- Front cover of a robot's trunk, which also carries a touch screen. 100 a year, white, indoors.
- Datum: floor, trunk middle; y forward.
- Skin shared with the back shell: 296 mm wide with its front at y = 158 at z = 650; 268 and 134 at z = 830; 246 and 84 at z = 950. The shells meet at y = −15.
- Lower edge: 3 mm above a line through (y, z) = (−20, 643), (60, 657), (116, 688), (230, 770).
- Belly shell below: it ends 3 mm under that line, and comes off forward before this shell. A black strip in the gap is bonded to this shell.
- Top: a plane through z = 954 that falls 0.4 per mm forward. The collar in it is 212 mm wide and reaches 88 mm forward, measured along the plane.
- Fixed shoulder rings: 76 mm radius about y = 0, z = 865, from x = ±112 outward.
- Inner frame: face at y = 40, M4 screws from behind at x = −80 and 92, z = 735 and 772.
- Screen housing: flat back at y = 156, M4 threads on a 75 mm square about z = 780. A child presses 50 N, 129 mm above that centre.
- It must come off forward.

Coming off forward decides the most. The shoulder openings have 76.5 mm radius, but the seam lies 15 mm behind the shoulder axis, so the wall there would hook behind the rings. I cut it away behind y = −1 over the height of the rings, and the shell then draws straight off, once the belly shell is gone: its front stands higher than the lower edge of this shell's sides and would stop them.

Four 14 mm posts run from the front wall back to the frame and hold bonded M4 inserts. The screws come from behind, and the front stays clean.

The skin slopes where the screen needs a flat face. A 97 mm square pad therefore stands out to y = 156, hollowed from inside to a 4 mm floor, with a 16 mm hole for the cable. A press at the screen's top tips it about the upper screws and pulls 50 × 91.5 / 75 = 61 N on the two lower ones, about 30 N each.

Posts, pad and a 3 mm double-curved wall in one piece suit resin printing at 100 a year. The shell is then painted.

The part in FreeCAD (millimetres):

```python
"""Chest shell."""

import math
import FreeCAD as App
import Part
from FreeCAD import Vector

RIGHT, LEFT = 1, -1
FAR = 700  # reach of cutting bodies
SHOULDER_Z = 865
WALL = 3
SEAM, BOND = 0.25, 0.1  # half the gap between two shells; a bond line
TRIM = 6  # height of the black seam strips
INSERTS = {3: (4.5, 6), 4: (5.5, 8)}
INSERT_RUN_OUT = 1.5
TRUNK = ((470, -102, 102, -100, 104, 2.6), (520, -128, 128, -126, 138, 2.7), (580, -145, 145, -141, 156, 2.8),
         (650, -148, 148, -146, 158, 2.9), (740, -143, 143, -145, 152, 3.0), (830, -134, 134, -138, 134, 3.2),
         (900, -129, 129, -130, 108, 3.3), (950, -123, 123, -122, 84, 3.3), (1015, -108, 108, -108, 50, 3.2))
TRUNK_SPLIT_Y = -15
WAIST_SEAM = ((-220, 643), (-120, 643), (-20, 643), (60, 657), (116, 688), (230, 770))
NECKLINE = App.Placement(Vector(0, 0, 954), App.Rotation(Vector(1, 0, 0), -math.degrees(math.atan(0.4))))
COLLAR = ((106, -100, 48), (106, 88, 72))
TABLET_SEAT_Y, TABLET_SEAT_Z, TABLET_SCREWS = 156, 780, 75  # four screws on a square
RING_R = 76
TRAY_Y = {"front": 40, "rear": -78}
CHEST_SCREWS = [(x, z) for x in (-80, 92) for z in (735, 772)]
CLEAR = {2: 2.4, 3: 3.4, 4: 4.5, 5: 5.5, 6: 6.6}

X = Vector(1, 0, 0)
Y = Vector(0, 1, 0)


def polar(r, angle):
    return r * math.cos(math.radians(angle)), r * math.sin(math.radians(angle))


def grid(width, height, u=0, v=0):
    return [(u + i * width / 2, v + k * height / 2) for i in (-1, 1) for k in (-1, 1)]


def rod(d, at, way, length=FAR / 2):
    return Part.makeCylinder(d / 2, length, Vector(*at), way)


def insert_hole(size, at, way, run_out=INSERT_RUN_OUT):
    outside, length = INSERTS[size]
    return rod(outside + BOND, at, way, length + run_out)


def skin(rows, inset=0, closes=180):
    """A smooth body along z through superelliptic sections, set in by inset; its surface closes at that angle."""
    sections = []
    for k, row in enumerate(rows):
        before, after = rows[max(k - 1, 0)], rows[min(k + 1, len(rows) - 1)]
        x0, x1, y0, y1 = (row[i] - (-1) ** i * inset * math.hypot(1, (after[i] - before[i]) / (after[0] - before[0])) for i in (1, 2, 3, 4))
        z, fullness, points = row[0] + inset * ((k == 0) - (k == len(rows) - 1)), row[5], []
        for step in range(24):
            c, s = polar(1, closes + 15 * (step + 0.5))
            u, v = (w * (abs(c) ** fullness + abs(s) ** fullness) ** (-1 / fullness) for w in (c, s))
            points.append(Vector((x0 + x1 + u * (x1 - x0)) / 2, (y0 + y1 + v * (y1 - y0)) / 2, z))
        curve = Part.BSplineCurve()
        curve.interpolate(Points=points, PeriodicFlag=True, Parameters=[float(t) for t in range(25)])
        sections.append(Part.Wire([curve.toShape()]))
    return Part.makeLoft(sections, True, False, False, 8)


def below(seam, lift):
    """The body below a seam line."""
    points = [Vector(-FAR, y, z + lift) for y, z in seam]
    curve = Part.BSplineCurve()
    curve.interpolate(points)
    foot = Part.makePolygon([points[-1], Vector(-FAR, points[-1].y, 0), Vector(-FAR, points[0].y, 0), points[0]])
    return Part.Face(Part.Wire([curve.toShape(), *foot.Edges])).extrude(Vector(2 * FAR, 0, 0))


def trunk_skin(inset=0):
    return skin(TRUNK, inset, closes=270)


def trunk(inset=0):
    above = Part.makeBox(2 * FAR, 2 * FAR, FAR, Vector(-FAR, -FAR, -inset)).transformed(NECKLINE.toMatrix())
    body = trunk_skin(inset).cut(above)
    top = max(body.Faces, key=lambda f: f.CenterOfMass.z)
    return body.makeFillet(10 - inset, top.Edges)


def collar_body(play=0):
    x, rear, front = COLLAR[0][0] + play, COLLAR[0][1] - play, COLLAR[1][1] + play
    body = Part.makeBox(2 * x, front - rear, 16, Vector(-x, rear, -8))
    for y, radius in ((rear, COLLAR[0][2] + play), (front, COLLAR[1][2] + play)):
        corners = [e for e in body.Edges if e.BoundBox.ZLength > 1 and abs(e.CenterOfMass.y - y) < 0.01]
        body = body.makeFillet(radius, corners)
    return body.transformed(NECKLINE.toMatrix())


def upper_trunk():
    """The chest, open for shoulders and neck."""
    region = Part.makeBox(2 * FAR, FAR, FAR, Vector(-FAR, TRUNK_SPLIT_Y + SEAM, 600)).cut(below(WAIST_SEAM, TRIM / 2))
    shell = trunk().common(region).cut(trunk(WALL))
    for side in (RIGHT, LEFT):
        at = (side * 90, 0, SHOULDER_Z)
        # turned so that the cylinder's seam line lies at the rear
        shell = shell.cut(rod(2 * RING_R + 1, at, X * side).rotated(Vector(*at), X, 90 * side))
    return shell.cut(collar_body(0.4))


def tablet_block(size, radius, y0, y1):
    body = Part.makeBox(size, y1 - y0, size, Vector(-size / 2, y0, TABLET_SEAT_Z - size / 2))
    return body.makeFillet(radius, [e for e in body.Edges if e.BoundBox.YLength > 1])


chest = upper_trunk()
# it draws off forward over the shoulder rings
chest = chest.cut(Part.makeBox(2 * FAR, FAR, 2 * (RING_R + 0.6), Vector(-FAR, -1 - FAR, SHOULDER_Z - RING_R - 0.6)))

# Posts from the front wall to the face of the inner frame, with holes for inserts that take screws from behind
core = trunk_skin(WALL / 2)
for x, z in CHEST_SCREWS:
    chest = chest.fuse(rod(14, (x, TRAY_Y["front"], z), Y).common(core))
chest = chest.fuse(tablet_block(TABLET_SCREWS + 22, 11, 100, TABLET_SEAT_Y).cut(core)).removeSplitter()

for x, z in CHEST_SCREWS:
    chest = chest.cut(insert_hole(4, (x, TRAY_Y["front"], z), Y))
chest = chest.cut(tablet_block(TABLET_SCREWS + 14, 7, 100, TABLET_SEAT_Y - 4))
chest = chest.cut(rod(16, (0, 100, TABLET_SEAT_Z), Y))
for x, z in grid(TABLET_SCREWS, TABLET_SCREWS, 0, TABLET_SEAT_Z):
    chest = chest.cut(rod(CLEAR[4], (x, 100, z), Y))

result = chest
Part.show(result)
```
